Needed: 200,000 a year of the guard that fends walls off the rear left propeller of a toy quadcopter. Measure from the propeller's axis at the hub's top: x outward, y aft, z up.

The propeller has a radius of 36.5 mm and its blades reach down to z −5.5. The guard slides on toward −x over a 10.3 mm drum, between shoulders at z −9.4 and −6.1. Below the drum the motor's pod is 11.4 mm wide, down to z −15.6. On the forward side the drum has a shoulder at x −2.2, sloped 50°, for a hook. A rib 16.5° aft of +x, 1.4 mm wide, reaches 6.25 mm out and up to z −8.2.

The front guard arrives from ahead, moving aft. Its bar's underside is at z −3.6, and its aft end at y −38.4. Below it hangs a tenon 1.7 × 4.6 mm centred at (47.2, −40.9), with a head 3.2 mm wide starting at z −5.6. Hold that tenon.

Expect 2 to 3 N on the rail from outside. The craft's size limit leaves 80 mm outward and 80 mm aft.

The rail sweeps from beside the propeller to its aft corner, at 62 to 77 mm radius, so one spoke is long: about 71 mm from the collar. It passes under the blades, and if it sprang upward they would cut it. A rib 1.6 mm wide and 2.6 mm deep under it roughly doubles its depth. The spoke's top lies more than 2 mm below the blades.

PP suits a part that clips on and gets knocked. The collar is open toward the body, so a push from outside seats it, and a 1.25 mm jaw hooks 0.7 mm behind the drum's shoulder. A notch passes the rib only when the guard is upright. A web joins the two spokes at the collar; it has a blind 2 mm hole, only 0.55 mm deep. In plan the hole overlaps the notch's corner by 0.07 mm, so a floor at z −8.45 would break through the notch's roof at z −8.05. The hole's floor is therefore at z −7.4, which leaves 0.65 mm over the notch.

For the front guard there is a tongue 1.9 mm thick with a 1.8 mm slot. Two nibs of 0.45 mm narrow its mouth, and its prongs spread to let the tenon snap in. A stepped parting moulds it without slides.

The model, in build123d:

```python
"""Rear left guard."""

import functools
import math
from build123d import *

DRAFT = 0.8
PLAY = 0.1
SIDES = (1, -1)
CUT = Mode.SUBTRACT
FRONT, REAR = "front", "rear"
ROTOR = {FRONT: (55, -38.5, 36.5), REAR: (59.5, 38.5, 28)}  # the hubs' tops in the craft's coordinates, as are the heights in RAIL and SPOKES, the knuckle's place and REAR_LINK; the guard is built from its own hub's top
YAW = {FRONT: -28, REAR: 16.5}
POD_D = 11.4
POD_SOLE = -15.6
POD_EAVE = -9.4
DRUM_D = 10.3
KEY_RIB = (6.25, 1.4, -8.2)  # reach, width and top of a rib that only the notch of an upright guard passes
BAR_W, BAR_T, SPOKE_W, BAR_DRAFT = 3.8, 2.4, 3.2, 3
COLLAR_D, COLLAR_Z, COLLAR_H, COLLAR_PLAY = 13, POD_EAVE + PLAY / 2, 3.2, 0.05
JAW_SIDE = {FRONT: 1, REAR: -1}
JAW_T = 1.25
JAW_TIP = -4.6
JAW_RELIEF = 0.45
CATCH_AT, CATCH_SLOPE, JAW_BITE, JAW_PRELOAD = -2.2, 50, 0.7, 0.06  # its hook clicks behind a shoulder on the drum
SPOKE_ROOT, SPOKE_BEND = -7, 12
SPOKE_RIB_W = 1.6  # a rib under the long aft spoke keeps it out of the propeller
RAIL = {  # angle round the rotor, radius, height of the top
    FRONT: [(-70, 46.3, 38.5), (-42, 47.8, 40), (-15, 49.3, 41.5), (9.5, 50.5, 42)],
    REAR: [(-4, 61.8, 19.7), (15, 67.5, 20.7), (30, 73.5, 23.5), (45, 77.5, 27.5), (60, 77.5, 32.5)],
}
SPOKES = {  # share of the rail at which it joins, offset at the collar, first drop, height of the knee, depth of the rib
    FRONT: [(0.028, -2.6, 1.1, 27.5, 0), (0.895, 3.2, 1.1, 28.2, 0)],
    REAR: [(0.03, -3.1, 3.2, 5, 0), (0.975, 3.9, 1.4, 21.5, 2.6)],
}
KNUCKLE_X = 106.7
KNUCKLE_Y = -3
KNUCKLE_Z = 26.8
KNUCKLE_LAP = 3.2
TENON = (1.7, 4.6)
TENON_Y = 0.6
TONGUE_T = 1.9
FORK_NIB = 0.45
REAR_LINK = (112.5, 16, 23.6)
EAR_D, EAR_AT, EAR_HOLE, EAR_HOLE_AT = 11, (4.3, 30), 2, (7.9, 21.5)  # the web between the spokes of a rear collar


def tan(degrees):
    return math.tan(math.radians(degrees))


def polar(r, angle, centre=(0, 0)):
    return centre[0] + r * math.cos(math.radians(angle)), centre[1] + r * math.sin(math.radians(angle))


def rect(x0, x1, y0, y1):
    return [(x0, y0), (x1, y0), (x1, y1), (x0, y1)]


def outline(points, rounds=None):
    """A polygon, with the corners that rounds names (index: radius) rounded."""
    with BuildSketch() as sketch:
        Polygon(*points, align=None)
        for corner, radius in (rounds or {}).items():
            fillet(sketch.vertices().sort_by_distance((*points[corner], 0))[0], radius)
    return sketch.face()


def prism(shape, z0, z1, draft=0, mode=Mode.ADD, on=Plane.XY):
    """A face or polygon drawn at height z0 and run to z1; it narrows on its way by the draft."""
    face = shape if isinstance(shape, Face) else outline(shape)
    if (face.normal_at().Z > 0) != (z1 > z0):
        face = -face
    extrude(on.offset(z0) * face, abs(z1 - z0), taper=draft, mode=mode)


def peg(at, d, z0, z1, draft=DRAFT, mode=Mode.ADD, on=Plane.XY):
    """A round post of diameter d at z0, which narrows toward z1; or such a hole."""
    far = d - 2 * abs(z1 - z0) * tan(draft)
    low, high = (d, far) if z1 > z0 else (far, d)
    with Locations(on * Pos(*tuple(at)[:2], (z0 + z1) / 2)):
        if draft:
            Cone(low / 2, high / 2, abs(z1 - z0), mode=mode)
        else:
            Cylinder(d / 2, abs(z1 - z0), mode=mode)


def rounded(w, h, r, at=(0, 0)):
    with BuildSketch() as sketch:
        with Locations(at):
            RectangleRounded(w, h, r)
    return sketch.face()


def bar(points, ways, ruled=False):
    """A rail through points of its top face, heading along ways; its sections stand upright."""
    sections = []
    for point, way in zip(map(Vector, points), map(Vector, ways)):
        flat = Vector(way.X, way.Y, 0)
        depth, half = BAR_T * way.length / flat.length, BAR_W / 2
        top = half - BAR_T * tan(BAR_DRAFT)
        sections.append(Plane(point, Vector(0, 0, 1).cross(flat), flat) * outline([(-half, -depth), (half, -depth), (top, 0), (-top, 0)]))
    loft(sections, ruled=ruled)


def rail_line(end):
    return Edge.make_spline([Vector(*polar(r, angle), z - ROTOR[end][2]) for angle, r, z in RAIL[end]])


def spoke(end, share, aside, drop, knee_z, rib):
    """Runs out from the collar, and turns up into the rail."""
    tip, knee_z = rail_line(end) @ share, knee_z - ROTOR[end][2]
    angle = math.degrees(math.atan2(tip.Y, tip.X))
    foot = Vector(*polar(aside, angle + 90))
    out = Vector(tip.X, tip.Y) - foot
    on, length, start = Plane(foot, out, (0, 0, 1)), out.length, math.sqrt((COLLAR_D / 2 - 0.3) ** 2 - (abs(aside) + SPOKE_W / 2) ** 2 + 2) - 1
    knee, dip = length - 0.55 * (tip.Z - knee_z) - 1.5, SPOKE_ROOT - drop
    top = [(start, SPOKE_ROOT), (SPOKE_BEND - 4, SPOKE_ROOT), (SPOKE_BEND, dip), (knee, knee_z), (length - BAR_W / 2 + 0.4, tip.Z - 0.7)]
    under = [(length + BAR_W / 2 - 0.5, tip.Z - 0.7), (length + BAR_W / 2 - 0.6, tip.Z - BAR_T + 0.4), (knee + 1.6, knee_z - BAR_T), (SPOKE_BEND, dip - BAR_T), (SPOKE_BEND - 4, COLLAR_Z), (start, COLLAR_Z)]
    with BuildPart() as body:
        prism(outline(top + under, {1: 4, 2: 6, 3: 9, 7: 11, 8: 8, 9: 2}), -3, 3, on=Plane(foot, on.x_dir, -on.y_dir))
        prism(rect(-2, length + 5, -SPOKE_W / 2 - 0.15, SPOKE_W / 2 + 0.15), min(knee_z, dip) - BAR_T - 1, max(tip.Z, SPOKE_ROOT) + 1, 0.7, Mode.INTERSECT, on)
        if rib:
            keel = [(start, SPOKE_ROOT - 1.5), (SPOKE_BEND, dip - 1), (knee, knee_z - 1), (knee, knee_z - BAR_T + 0.6), (length / 2, (dip + knee_z) / 2 - BAR_T - rib), (SPOKE_BEND, dip - BAR_T - rib), (start, COLLAR_Z - rib)]
            prism(outline(keel, {4: 60, 5: 8}), -SPOKE_RIB_W / 2, SPOKE_RIB_W / 2, on=Plane(foot, on.x_dir, -on.y_dir))
            prism(rounded(3 * POD_D, POD_D + 0.3, POD_D / 2 + 0.1, (-POD_D + 0.15, 0)), COLLAR_Z, POD_SOLE, -DRAFT, CUT)
    return body.part


def guard_ring(end):
    """The rail, its two spokes and the C that clips onto the pod from the side."""
    r, line, shares, top = (DRUM_D + COLLAR_PLAY) / 2, rail_line(end), [k / 8 for k in range(9)], COLLAR_Z + COLLAR_H
    tip, back = DRUM_D / 2 - JAW_BITE, COLLAR_D / 2 - JAW_T
    hook = [(CATCH_AT + JAW_PRELOAD + (y - DRUM_D / 2) / tan(CATCH_SLOPE), y) for y in (back, tip)]
    jaw = [(0, back), *hook, (hook[1][0] - 0.4, tip), (JAW_TIP, back), (JAW_TIP, back + 0.8), (CATCH_AT - 0.8, COLLAR_D / 2), (0, COLLAR_D / 2)]
    mouth = [(0, 8), (-8, 8), (-8, -8), (-2.6, -8), (-2.6, -r - 0.4), (-1.6, -r), (0, -r)]
    key = [polar(KEY_RIB[0], YAW[end])[1] + side * (KEY_RIB[1] / 2 + 0.25) for side in SIDES] + [polar(r - 0.3, YAW[end])[1] + side * (KEY_RIB[1] / 2 + 0.25) for side in SIDES]

    def handed(points):
        return [(x, JAW_SIDE[end] * y) for x, y in points]

    peg((0, 0), COLLAR_D, COLLAR_Z, top, 0)
    for row in SPOKES[end]:
        add(spoke(end, *row))
    peg((0, 0), 2 * r, COLLAR_Z, top, 0, CUT)
    peg((0, JAW_SIDE[end] * (back - r + 0.4)), 2 * r - 0.8, COLLAR_Z, top, 0, CUT)  # only the jaw's hook bears
    prism(handed(mouth), COLLAR_Z, top, mode=CUT)
    prism(handed(jaw), COLLAR_Z + JAW_RELIEF, top)
    prism(rect(0, KEY_RIB[0] + 0.2, min(key), max(key)), COLLAR_Z, KEY_RIB[2] + 0.15, mode=CUT)
    bar([line @ share for share in shares], [line % share for share in shares])
    return line, Vector(KNUCKLE_X, KNUCKLE_Y, KNUCKLE_Z) - Vector(ROTOR[end])


@functools.cache
def make_rear_left_guard():
    with BuildPart() as guard:
        peg(polar(*EAR_AT), EAR_D, COLLAR_Z, COLLAR_Z + COLLAR_H - 0.7)
        line, knuckle = guard_ring(REAR)
        peg(polar(*EAR_HOLE_AT), EAR_HOLE, COLLAR_Z + COLLAR_H, KEY_RIB[2] + 0.8, DRAFT, CUT)  # blind: its floor stays 0.65 over the notch for the rib
        link = [knuckle + Vector(0, KNUCKLE_LAP, 0), knuckle + Vector(0, 2 * KNUCKLE_LAP, 0), Vector(REAR_LINK) - Vector(ROTOR[REAR]), line @ 0]
        bar(link, [(0, 1, 0), (0, 1, 0), link[3] - link[1], line % 0], True)
        tongue = rect(knuckle.X - BAR_W / 2, knuckle.X + BAR_W / 2, knuckle.Y - KNUCKLE_LAP, knuckle.Y + 2 * KNUCKLE_LAP)
        prism(outline(tongue, {0: 0.4, 1: 0.4}), knuckle.Z - BAR_T, knuckle.Z - BAR_T - TONGUE_T)
        w, ledge = TENON[0] / 2 + PLAY / 2, TENON_Y - TENON[1] / 2 - PLAY / 2
        slot = [(w, ledge + TENON[1] + PLAY), (w, ledge), (w - FORK_NIB, ledge), (w - FORK_NIB, ledge - 0.4), (w + PLAY, -KNUCKLE_LAP)]
        prism([(knuckle.X + side * x, knuckle.Y + y) for side in SIDES for x, y in slot[::side]], knuckle.Z - BAR_T, knuckle.Z - BAR_T - TONGUE_T, mode=CUT)
    return guard.part


result = make_rear_left_guard()
```
